The top of an outrunner's spinning bell: it joins shaft, magnet ring and propeller. Heights are from the motor's mounting face.

- Upper bearing's inner ring: top at 20.5, 6 mm bore; a shoulder on it may be 7.4 mm across at most.
- Shaft: 6.025 mm where it sits in this part. Its 7 mm head rests on top at 28.
- Magnet ring: 45.4 mm bore, 49 mm outside, top edge at 23.5.
- Fourteen magnets, evenly spaced, each 21 degrees wide, end at 22 against this part and need spacing by it.
- Stator: 42 mm across, to 20.5. Windings between radii 11.6 and 19 reach 22.5.
- Propeller hub: sits at 28, with four M3 screws, evenly spaced on a 15 mm circle, that enter 5 mm.

53 N lift, 1.13 N m, up to 11,250 rpm. It must let cooling air in. 1,200 a year.

Everything here must run true, so the cap is turned in 7075, then milled for windows and magnet seats.

A 21 mm boss carries the propeller. It is 6.5 mm deep, so the hub screws end inside it, clear of the windings. Below it a 7.4 mm nose meets the bearing's inner ring. The lift goes from the boss straight into the shaft's head on top. The 6 mm bore is a press fit on the shaft.

The spokes therefore carry mainly torque. Six of them, 3.2 wide and 2.5 mm thick, see 1.13 / 0.021 / 6 = 9 N each: 20 MPa even as plain cantilevers 9.5 mm long. Between them about 770 mm² is open for air. Their underside, at 23, clears the windings by 0.5 mm.

The rim's spigot, 45.36 mm, centres the magnet ring with a thin glue line. Its lower edge is cut into fourteen teeth, 1.5 mm high, which space the magnets with a quarter degree of play each side.

The model, in build123d:

```python
"""Bell cap."""

import math
from build123d import *

LEAD_IN = 0.3
M3 = 3
BEARING_BORE = 6
ABUT_D = 7.4
STATOR_H = 14
STATOR_Z = 6.5
STATOR_TOP = STATOR_Z + STATOR_H
BELL_D = 49
RING_BORE = 45.4
RING_TOP = 23.5
MAGNETS = 14
MAGNET_ARC = 21
COMB_H, COMB_PLAY = 1.5, 0.25  # teeth on the cap space the magnets; the play is in degrees, a side
GLUE_LINE = 0.04
CAP_TOP, CAP_UNDER, CAP_BEVEL, SPIGOT_BORE = 25.5, 23, 1.3, 43
BOSS_D, BOSS_Z, SEAT_Z = 21, 21.5, 28
SPOKES, SPOKE_W, WINDOW_IN, WINDOW_OUT, WINDOW_R = 6, 3.2, 11.5, 21, 1.6
BORE_LEAD = 0.2
HUB_PCD = 15


def polar(radius, angle):
    return radius * math.cos(math.radians(angle)), radius * math.sin(math.radians(angle))


def turned(profile):
    """A solid of revolution about z through (radius, z)."""
    with BuildPart() as solid:
        with BuildSketch(Plane.XZ):
            Polygon(*profile, align=None)
        revolve(axis=Axis.Z)
    return solid.part


def spoked(inner, outer, web, count, corner, start=0):
    """The windows of a wheel, between straight spokes."""
    with BuildSketch() as windows:
        Circle(outer)
        Circle(inner, mode=Mode.SUBTRACT)
        with PolarLocations(outer / 2, count, start):
            Rectangle(outer + 1, web, mode=Mode.SUBTRACT)
        fillet(windows.vertices(), corner)
    return windows.sketch


HUB_SCREWS = [polar(HUB_PCD / 2, 45 + 90 * k) for k in range(4)]  # tapped M3, for the propeller hub


def cap_windows():
    return spoked(WINDOW_IN, WINDOW_OUT, SPOKE_W, SPOKES, WINDOW_R, 10)


def magnet_seat():
    """The gap between two teeth of the cap's comb."""
    inner, outer = SPIGOT_BORE / 2 - 2, BELL_D / 2 + 1
    first, last = -COMB_PLAY, MAGNET_ARC + COMB_PLAY
    return [polar(inner, first), polar(outer, first), polar(outer, last), polar(inner, last)]


windows, spigot, bore, c = cap_windows(), (RING_BORE - GLUE_LINE) / 2, BEARING_BORE / 2, LEAD_IN
blank = turned([
    (bore, STATOR_TOP), (ABUT_D / 2, STATOR_TOP), (ABUT_D / 2, BOSS_Z), (BOSS_D / 2, BOSS_Z), (BOSS_D / 2, CAP_UNDER), (SPIGOT_BORE / 2, CAP_UNDER),
    (SPIGOT_BORE / 2, STATOR_TOP), (spigot - c, STATOR_TOP), (spigot, STATOR_TOP + c), (spigot, RING_TOP), (BELL_D / 2, RING_TOP), (BELL_D / 2, CAP_TOP - CAP_BEVEL),
    (BELL_D / 2 - CAP_BEVEL, CAP_TOP), (BOSS_D / 2, CAP_TOP), (BOSS_D / 2, SEAT_Z - c), (BOSS_D / 2 - c, SEAT_Z), (bore + BORE_LEAD, SEAT_Z), (bore, SEAT_Z - BORE_LEAD)])
with BuildPart() as cap:
    add(blank)
    extrude(windows, amount=SEAT_Z, dir=(0, 0, 1), mode=Mode.SUBTRACT)
    with BuildSketch(Plane.XY.offset(STATOR_TOP)), PolarLocations(0, MAGNETS):
        Polygon(*magnet_seat(), align=None)
    extrude(amount=COMB_H, mode=Mode.SUBTRACT)
    with Locations(HUB_SCREWS):
        Hole(M3 / 2)

result = cap.part
```
